- Fixed base of a palletizing arm, indoors on concrete with M12 anchors; 400 a year.
- Datum: waist axis and floor; x forward, y left.
- Waist reducer at height 152: 188 mm face, 90 mm pilot 4 high, nine M10 on a 140 circle. An 8 mm dowel stands 8 proud at radius 70, 20° from x, scattering ±0.09. Old grease leaves at (−12, 37). The reducer's case, 222 mm across, turns with the turret, from height 157 up with its bolt heads.
- Cable tube: 45 mm, pressed in on the axis.
- Earth lead: a ring terminal on an M5 under the deck, inside the bell.
- Turret: turns above height 208, radius 130; from height 227 up its motor seat reaches further out. Its nose, forward at zero, has 20 mm buffers 28 to each side, 145 out, 215 high. They must land flat at ±162°, with 6.5 kN. Zero pin: 6 mm at (−122, 14).
- Rear connector plate: 180 × 114, centred 79 up, six M5 at y 0 and ±82, ±50 in height; plug reaches 41 inside.
- Floor cover: four M5 on a 326 circle, 6 up. Rating plate: 86 × 66, M3 at 76 × 56.
- Tipping moment 990 N m; footprint 450 × 550.

The brief asks for a stiff foot that also houses the connector and stops the waist. At 400 a year, one iron sand casting does all three, with two cores for the hollows.

The bell has walls of about 10 mm and flares from 226 to 314 mm. Four lugs on the diagonals carry eight 14 mm anchor holes, in pairs 210 mm out. The worst case is the arm pointing over one lug: 990 N m then puts 990 / 0.420 = 2.4 kN on the two anchors opposite. Only a pad under each lug is milled to stand on the floor.

The pilot centres the reducer. A round dowel hole would fight it, given ±0.09 of scatter, so the dowel gets a radial slot, 10 × 8.06 mm, that only sets the angle.

A post behind the bell rises to 202 mm, under the turret. The wedge on it rises to 224, outside the turret's flange, and its flanks are angled to lie flat on the buffers at ±162°. A cross drilling leads the grease out at the side.

The part in build123d (millimetres):

```python
"""Pedestal."""

import math
from collections import namedtuple
from functools import cache
from build123d import *

UP, DOWN, FRONT, REAR, FAR, NEAR = (0, 0, 1), (0, 0, -1), (1, 0, 0), (-1, 0, 0), (0, 1, 0), (0, -1, 0)


def polar(radius, angle):
    return radius * math.cos(math.radians(angle)), radius * math.sin(math.radians(angle))


def circle_of(count, diameter, start=0):
    return [polar(diameter / 2, start + k * 360 / count) for k in range(count)]


def corners_of(dx, dy):
    return [(dx, dy), (-dx, dy), (-dx, -dy), (dx, -dy)]


WAIST_RANGE = (-160, 160)
WAIST_OVERRUN = 2
ZERO_PIN = 6  # a pin through two reamed holes sets the zero of the waist, and of the shoulder
DRAFT, STOCK, LEAD = 2, 3, 0.5  # castings' draft and machining stock; lead-in of seats
SLOPE = math.tan(math.radians(DRAFT))
PITCH = {3: 0.5, 4: 0.7, 5: 0.8, 6: 1, 8: 1.25, 10: 1.5, 12: 1.75, 14: 2}
CLEAR = {3: 3.4, 4: 4.5, 5: 5.5, 6: 6.6, 8: 9, 10: 11, 14: 15.5}
TAP_DRILL = {3: 2.5, 4: 3.3, 5: 4.2, 6: 5, 8: 6.8, 10: 8.5, 12: 10.2, 14: 12}
DRILL_POINT = 140
WAIST_PILOT = 90
WAIST_PILOT_H = 4
WAIST_DOWEL_ANGLE = 20
WAIST_CARRIER_BOLTS, WAIST_DOWEL = circle_of(9, 140), polar(70, WAIST_DOWEL_ANGLE)
GREASE_WAY = 8  # of the passages that lead old grease out of the reducers
WAIST_GREASE_WAYS = circle_of(3, 78, 108)
Buffer = namedtuple("Buffer", "d high stud")
SMALL_BUFFER = Buffer(20, 10, 10)
PEDESTAL_H, PEDESTAL_DECK, PEDESTAL_WALL = 152, 126, 10
BELL_TOP, BELL_WAIST, BELL_FOOT = 113, (122, 85), 157  # radii; the waist with its height
FOOT_TOP, FOOT_PARTING, FOOT_PAD = 22, 20, 6
LUG_TIP, LUG_HALF, LUG_ROUND, FOOT_SIDE = 232, 45, 16, 161
ANCHOR_OUT, ANCHOR_HALF, ANCHOR_D = 210, 26, 14  # M12 anchors
BAY_REAR, BAY_HALF, BAY_TOP, BAY_WALL = -240, 91, 136, 12  # the connector bay
POST_X, POST_HALF, POST_TOP = (-190, -114), 61, 202
STEP_SPAN, STEP_TOP = (131, 174), 224  # the wedge that stops the waist: from and to, along its flanks
WAIST_ZERO = (-122, 14)
DOWEL_SLOT, DOWEL_SLOT_H = (10, 8.06), 9  # it points at the axis: the pilot centres the waist reducer, and its dowel only clocks it
DRAIN_AT, DRAIN_L = (WAIST_GREASE_WAYS[0][0], 110, 138.5), 78  # the waist's grease leaves under its reducer, on the far side
EARTH_BOSS = (-40, 0, 120)  # under the deck
PLATE_Z = 79
PLATE_SCREWS = [(y, z) for y in (-82, 0, 82) for z in (-50, 50)]
FLOOR_COVER_SCREWS = circle_of(4, 326, 45)
LABEL_AT = (-178, -88, 85)
LABEL_SIZE = (86, 66)
LABEL_SCREWS = corners_of(38, 28)
TUBE_SEAT = 45
NOSE_HALF = 18


def on(origin, out, x_dir=None):
    """A plane at origin whose z points along out."""
    return Plane(origin, x_dir=x_dir or (FAR if abs(Vector(out).X) > 0.99 else (Vector(FRONT) - Vector(out) * Vector(out).X).normalized()), z_dir=out)


def stretches(points, closed=True):
    """Lines and arcs (start, middle or None, end) through points; a third number rounds that corner, or chamfers it if negative."""
    knots = []
    for k, point in enumerate(points):
        here, size = Vector(*point[:2]), point[2] if len(point) > 2 else 0
        if not size or not closed and k in (0, len(points) - 1):
            knots.append((here, None, here))
            continue
        back, ahead = ((Vector(*points[(k + step) % len(points)][:2]) - here).normalized() for step in (-1, 1))
        half = math.radians(back.get_angle(ahead)) / 2
        leg = size / math.tan(half) if size > 0 else -size
        crown = here + (back + ahead).normalized() * (size / math.sin(half) - size) if size > 0 else None
        knots.append((here + back * leg, crown, here + ahead * leg))
    found = [part for k, knot in enumerate(knots) for part in (knot, (knot[2], None, knots[(k + 1) % len(knots)][0]))]
    return [part for part in (found if closed else found[:-1]) if (part[0] - part[2]).length > 1e-6]


def outline(points, plane=Plane.XY):
    return plane * Face(Wire([Edge.make_three_point_arc(a, m, b) if m else Edge.make_line(a, b) for a, m, b in stretches(points)]))


def oblong(x0, x1, y0, y1, radius=0):
    return [(x0, y0, radius), (x1, y0, radius), (x1, y1, radius), (x0, y1, radius)]


def spin(profile, plane=Plane.XY, mode=Mode.ADD):
    """Revolves a profile of (radius, height) about the plane's z."""
    return revolve(plane * outline(profile, Plane.XZ), Axis(plane.origin, plane.z_dir), mode=mode)


def raise_from(points, plane, height, draft=0, mode=Mode.ADD):
    """Extrudes an outline along the plane's z, or against it if height is negative."""
    return extrude(outline(points, plane), abs(height), dir=plane.z_dir * math.copysign(1, height), taper=draft, mode=mode)


def rounded_block(points, plane, height, edge, draft=DRAFT):
    """A drafted block with the edges of its free face rounded."""
    block = raise_from(points, plane, height, draft, Mode.PRIVATE).solid()
    return block.fillet(edge, block.faces().sort_by(Axis(plane.origin, plane.z_dir * height))[-1].edges())


def boss(plane, radius, height, edge=2, mode=Mode.ADD):
    """A drafted boss that has this radius at its top."""
    return spin([(0, 0), (radius + SLOPE * height, 0), (radius, height, edge), (0, height)], plane, mode)


def blend(builder, radius, where=lambda point: True):
    """Fillets the seam that the last body made with the rest."""
    fillet([edge for edge in builder.edges(Select.NEW) if where(edge @ 0.5)], radius)


Cut = namedtuple("Cut", "kind at out size depth rise through extra", defaults=(0, False, 0))


def faced(at, out, size, rise=2 * STOCK, corner=0):
    return Cut("face", at, out, size, 0, rise, False, corner)


def seat(at, out, d, depth, lead=LEAD, through=False):
    return Cut("seat", at, out, d, depth, 0, through, lead)


def drilled(at, out, d, depth, through=True):
    return Cut("drill", at, out, d, depth, 0, through)


def reamed(at, out, d, depth, through=False):
    return Cut("ream", at, out, d, depth, 0, through)


def tapped(at, out, d, depth, through=False, pitch=None):
    return Cut("tap", at, out, d, depth, 0, through, pitch or PITCH[d])


def core_drill(cut):
    """Diameter and depth of the drilling under a tap or a reamer."""
    if cut.kind == "tap":
        return TAP_DRILL[cut.size] if cut.extra == PITCH.get(cut.size) else cut.size - cut.extra, cut.depth + 2 * cut.extra
    return round(cut.size - 0.2, 1), cut.depth + 1


def cutter(cut):
    """The metal that a feature takes away."""
    place = on(cut.at, cut.out)
    if isinstance(cut.size, tuple):
        return Solid.extrude(outline(oblong(-cut.size[0] / 2, cut.size[0] / 2, -cut.size[1] / 2, cut.size[1] / 2, cut.extra), place), place.z_dir * cut.rise)
    r, cone = cut.size / 2, 1 / math.tan(math.radians(DRILL_POINT / 2))
    if cut.kind == "face":
        side = [(r, cut.rise), (r, 0), (0, 0)]
    elif cut.kind == "pocket":
        side = [(r, cut.rise), (r, -cut.depth, cut.extra), (0, -cut.depth)]
    elif cut.kind == "seat":
        side = [(r + cut.extra, 0)] * (cut.extra > 0) + [(r, -cut.extra), (r, -cut.depth), (0, -cut.depth)]
    elif cut.through:
        side = [(r, 0), (r, -cut.depth), (0, -cut.depth)]
    elif cut.kind == "drill":
        side = [(r, 0), (r, -cut.depth), (0, -cut.depth - r * cone)]
    else:
        d, deep = core_drill(cut)
        side = [(r, 0), (r, -cut.depth), (d / 2, -cut.depth), (d / 2, -deep), (0, -deep - d / 2 * cone)]
    return Solid.revolve(place * outline([(0, side[0][1]), *side], Plane.XZ), 360, Axis(place.origin, place.z_dir))


def machine(cuts):
    """Takes the features off the part in hand: faces first, then pockets and seats, then holes."""
    for kinds in (("face",), ("pocket",), ("seat",), ("drill", "ream", "tap")):
        if tools := [cutter(cut) for cut in cuts if cut.kind in kinds]:
            add(tools, mode=Mode.SUBTRACT)


def lug_point(quarter, out, across):
    return tuple(Vector(out, across).rotate(Axis.Z, 45 + 90 * quarter))[:2]


def step_outline():
    """Its flanks lie flat on the turret's buffers when these arrive."""
    flank = [tuple(Vector(along, NOSE_HALF + SMALL_BUFFER.high).rotate(Axis.Z, WAIST_RANGE[1] + WAIST_OVERRUN))[:2] for along in STEP_SPAN]
    return [(x, y, 3) for x, y in flank] + [(x, -y, 3) for x, y in flank[::-1]]


@cache
def pedestal_skin():
    with BuildSketch(Plane.XY.offset(FOOT_TOP)) as foot:
        with BuildLine():
            for k in range(4):
                Line(lug_point(k, LUG_TIP, -LUG_HALF), lug_point(k, LUG_TIP, LUG_HALF))
                ThreePointArc(lug_point(k, LUG_TIP, LUG_HALF), polar(FOOT_SIDE, 90 + 90 * k), lug_point(k + 1, LUG_TIP, -LUG_HALF))
        make_face()
        fillet(foot.vertices(), LUG_ROUND)
    with BuildPart() as pedestal:
        extrude(foot.sketch, FOOT_TOP - FOOT_PAD, dir=DOWN, taper=DRAFT)
        fillet(pedestal.faces().sort_by(Axis.Z)[-1].edges(), 2)
        with BuildSketch(Plane.XZ):
            with BuildLine():
                ThreePointArc((BELL_FOOT, FOOT_TOP), BELL_WAIST, (BELL_TOP, PEDESTAL_H - 4))
                Polyline((BELL_TOP, PEDESTAL_H - 4), (BELL_TOP - 5, PEDESTAL_H + STOCK), (0, PEDESTAL_H + STOCK), (0, FOOT_TOP), (BELL_FOOT, FOOT_TOP))
            make_face()
        revolve(axis=Axis.Z)
        for k in range(4):  # a pad under each lug
            pad = [(*lug_point(k, out, side * half), 10) for out, side, half in ((LUG_TIP - 2, -1, LUG_HALF - 5), (LUG_TIP - 2, 1, LUG_HALF - 5), (180, 1, 56), (180, -1, 56))]
            raise_from(pad, Plane.XY.offset(FOOT_PAD), -FOOT_PAD - STOCK, DRAFT)
        add(rounded_block(oblong(BAY_REAR - 2 * STOCK, -40, -BAY_HALF, BAY_HALF, 7), Plane.XY.offset(FOOT_PARTING), BAY_TOP - FOOT_PARTING, 3, DRAFT / 2))
        add(rounded_block(oblong(*POST_X, -POST_HALF, POST_HALF, 7), Plane.XY.offset(BAY_TOP - 1), POST_TOP - BAY_TOP + 1, 3, DRAFT / 2))
        blend(pedestal, 4)
        add(rounded_block(step_outline(), Plane.XY.offset(POST_TOP - 1), STEP_TOP - POST_TOP + 1, 2, DRAFT / 2))
        blend(pedestal, 2)
        raise_from(oblong(POST_X[1] - 10, -100, -40, 40, 4), Plane.XY.offset(BAY_TOP - 1), PEDESTAL_H - BAY_TOP - 3, DRAFT)  # web from the post to the bell
    return pedestal.part


@cache
def pedestal_room():
    """Inside of bell, bay and post"""
    with BuildPart() as room:
        with BuildSketch(Plane.XZ):
            with BuildLine():
                mouth, deck = (BELL_FOOT - PEDESTAL_WALL - 2, FOOT_TOP - 2), (BELL_TOP - PEDESTAL_WALL + 1, PEDESTAL_DECK - 9)
                ThreePointArc(mouth, (BELL_WAIST[0] - PEDESTAL_WALL, BELL_WAIST[1] - 2), deck)
                Polyline(deck, (deck[0] - 7, PEDESTAL_DECK - 2), (18, PEDESTAL_DECK - 2), (17, PEDESTAL_H + 30), (0, PEDESTAL_H + 30), (0, -30), (mouth[0] - 1, -30), mouth)
            make_face()
        revolve(axis=Axis.Z)
        half = BAY_HALF - BAY_WALL - 3
        raise_from(oblong(-half, half, FOOT_TOP + BAY_WALL + 1, BAY_TOP - BAY_WALL - 1, 5), Plane.YZ.offset(-60), BAY_REAR + 30)
        raise_from(oblong(POST_X[0] + PEDESTAL_WALL, POST_X[1] - PEDESTAL_WALL - 4, -POST_HALF + PEDESTAL_WALL, POST_HALF - PEDESTAL_WALL, 8), Plane.XY.offset(110), POST_TOP - PEDESTAL_WALL - 110, DRAFT / 2)
        boss(on((*EARTH_BOSS[:2], PEDESTAL_DECK), DOWN), 8, PEDESTAL_DECK - EARTH_BOSS[2] + 2, 1, Mode.SUBTRACT)
    return room.part


PEDESTAL_CUTS = [
    *[faced((*polar(205, 45 + 90 * k), 0), DOWN, 130, STOCK + 1) for k in range(4)],
    *[drilled((*lug_point(k, ANCHOR_OUT, side * ANCHOR_HALF), 0), DOWN, ANCHOR_D, FOOT_TOP + 1) for k in range(4) for side in (1, -1)],
    *[faced((*p, PEDESTAL_DECK), DOWN, 20, 4) for p in WAIST_CARRIER_BOLTS],
    *[tapped((*p, FOOT_PAD), DOWN, 5, 10) for p in FLOOR_COVER_SCREWS],
    faced(EARTH_BOSS, DOWN, 20, 4), tapped(EARTH_BOSS, DOWN, 5, 10),
    faced((0, 0, PEDESTAL_H), UP, 2 * BELL_TOP),
    seat((0, 0, PEDESTAL_H), UP, WAIST_PILOT, WAIST_PILOT_H + 1),
    seat((0, 0, PEDESTAL_H - WAIST_PILOT_H - 1), UP, TUBE_SEAT, 25, through=True),
    *[drilled((*p, PEDESTAL_H), UP, CLEAR[10], 29) for p in WAIST_CARRIER_BOLTS],
    reamed((*WAIST_ZERO, POST_TOP), UP, ZERO_PIN, 10),
    drilled((*WAIST_GREASE_WAYS[0], PEDESTAL_H - WAIST_PILOT_H - 1), UP, GREASE_WAY, 8, False),
    faced(DRAIN_AT, FAR, 16, 5), tapped(DRAIN_AT, FAR, 10, 11, pitch=1), drilled(DRAIN_AT, FAR, 9, DRAIN_L, False),
    faced((BAY_REAR, 0, PLATE_Z), REAR, (200, 130), 8),
    *[tapped((BAY_REAR, y, PLATE_Z + z), REAR, 5, 11) for y, z in PLATE_SCREWS],
    faced(LABEL_AT, NEAR, (LABEL_SIZE[0] + 3, LABEL_SIZE[1] + 3), 5, 5),
    *[tapped((LABEL_AT[0] + x, LABEL_AT[1], LABEL_AT[2] + z), NEAR, 3, 6.5) for x, z in LABEL_SCREWS]]


def dowel_slot():
    with BuildSketch(Plane.XY.offset(PEDESTAL_H)) as slot:
        with Locations(WAIST_DOWEL):
            SlotOverall(*DOWEL_SLOT, rotation=WAIST_DOWEL_ANGLE)
    return slot.sketch.face()


with BuildPart() as pedestal:
    add(pedestal_skin())
    add(pedestal_room(), mode=Mode.SUBTRACT)
    machine(PEDESTAL_CUTS)
    extrude(dowel_slot(), DOWEL_SLOT_H, dir=DOWN, mode=Mode.SUBTRACT)
    chamfer(pedestal.edges(Select.LAST).group_by(Axis.Z)[-1], LEAD)

result = pedestal.part
```
